Keep fingers out of the right half of a toothed belt drive that runs at up to 3,000 rpm behind a lift tower. Heights count from the foot plate's top, and depths from the tower's rear face. The motor's axis is 176 mm back. Its stand is 140 mm wide, 100 mm long about that axis and 71 mm high, with two M6 threads in the right side, 30 mm up and 30 mm before and behind the axis. The belt runs at 38 to 53 mm, and the driven screw, whose axis is 37 mm back, turns in the open up to 80 mm, where its 84 mm wide bearing block begins, and again above that block from 123 mm. Motor leads leave over the stand at 85 mm, and a tray lies overhead at 138 mm, with a 276 mm wide opening above the whole drive. A separate guard closes the left half from the middle. One is needed per lift, 40 a year.

The guard has to close the side from tower to motor, half of the rear and half of the top ahead of the stand, yet come off with two screws. One sheet with two bends does that. Its side lies flat on the stand and runs forward to 1 mm from the tower, and its rear leg turns in behind the stand to 1 mm from the middle.

It begins 1 mm above the foot plate. From the stand's front edge backward it ends at the stand's own height of 71 mm, so the motor leads pass over it. Ahead of the stand it rises to 74 mm and turns in there, as a lid to 1 mm from the middle.

A side without a lid does not keep fingers out, even if it rises to 133 mm, 5 mm under the tray. A hand can reach over the stand beside the motor, or through the tray's opening and over the guard's top edge, and the belt lies only 18 mm below the stand's top. The lid runs from 1 mm behind the tower to the stand's front edge and has a half-round notch of 15 mm radius about the screw's axis, so the guard still comes off sideways. It leaves 6 mm under the bearing block, too little for a finger to reach the notch, which lies 16 mm inside the block's edge.

Two things are asked of the neighbours' designers, and the lift must not run without them. The left guard needs the same lid, mirrored, or a hand still reaches the belt from that side. The low side leaves the screw bare above its block, so a fixed sleeve, 50 mm outside, must stand on the block round the screw, from 123 to 450 mm, which is 25 mm below the ball nut's screws at their lowest.

It carries no load, so 1.5 mm DC01 is stiff enough over its 229 mm length. It is laser cut and bent on the press brake with a 1.5 mm inside radius. Two 6.6 mm holes match the stand's threads.

The part in CadQuery (millimetres):

```python
"""Right belt guard. The middle is x = 0, the tower's rear face y = 635 and the foot plate's top z = 165; y runs backward."""

import cadquery as cq

CLEAR = {2.5: 2.9, 3: 3.4, 4: 4.5, 5: 5.5, 6: 6.6, 8: 9, 10: 11, 12: 13.5, 16: 17.5}  # ISO 273 medium
FRAME_TOP = 145
TOWER = dict(w=160, d=100, wall=6, y=585, foot=20, top=1854, lid=8, foot_w=400, bolt_x=160, gusset=10)
TOWER_FACE = TOWER["y"] + TOWER["d"] / 2
SCREW = dict(d=32, lead=10, y=672, z0=285, z1=1680, journal=25, drive=20, tail=16, nut=50, nut_l=90, flange=(80, 62, 12), pcd=65)
BELT = dict(pitch=5, teeth=(40, 20), centres=139.1, w=15, z=203, back=1.7)  # HTD 5M, 430 long
LIFT_MOTOR = dict(size=80, length=175, shaft=16, pilot=70, pcd=90, z=236, stand=6, stand_half=(70, 50), take_up=2)
BELT_GUARD = dict(t=1.5, top=239, screw_z=195, notch=30)  # top of the lid; its notch round the screw


def bent(plane, t, start, side, end, corner):
    """Section of a sheet bent once, from start along x to side, then down to end; the inside radius is t."""
    way = 1 if side > start else -1
    bend = side - way * t
    return (
        plane.moveTo(start, corner)
        .lineTo(bend, corner)
        .tangentArcPoint((side, corner - t), relative=False)
        .lineTo(side, end)
        .lineTo(side + way * t, end)
        .lineTo(side + way * t, corner - t)
        .tangentArcPoint((bend, corner + t), relative=False)
        .lineTo(start, corner + t)
        .close()
    )


TOWER_FOOT_TOP = FRAME_TOP + TOWER["foot"]
MOTOR_Y = SCREW["y"] + BELT["centres"]


def guard_screws(y):
    return [(y + dy, BELT_GUARD["screw_z"]) for dy in (-30, 30)]


hand = 1

t, top = BELT_GUARD["t"], BELT_GUARD["top"]
x, y = LIFT_MOTOR["stand_half"]
front, rear, low = TOWER_FACE + 1, MOTOR_Y + y + 2, TOWER_FOOT_TOP + 1

walls = bent(cq.Workplane("XY", origin=(0, 0, low)), t, hand, hand * x, front, rear).extrude(LIFT_MOTOR["z"] - low)  # the motor's leads pass over it
lid = bent(cq.Workplane("XZ", origin=(0, MOTOR_Y - y, 0)), t, hand, hand * x, low, top - t).extrude(MOTOR_Y - y - front)  # lid over the belt, ahead of the stand

notch = cq.Workplane("XY", origin=(0, SCREW["y"], top)).circle(BELT_GUARD["notch"] / 2).extrude(-t)
screw_holes = (
    cq.Workplane("YZ", origin=(hand * x, 0, 0))
    .pushPoints(guard_screws(MOTOR_Y))
    .circle(CLEAR[6] / 2)
    .extrude(hand * t)
)

result = walls.union(lid).cut(notch).cut(screw_holes)
```
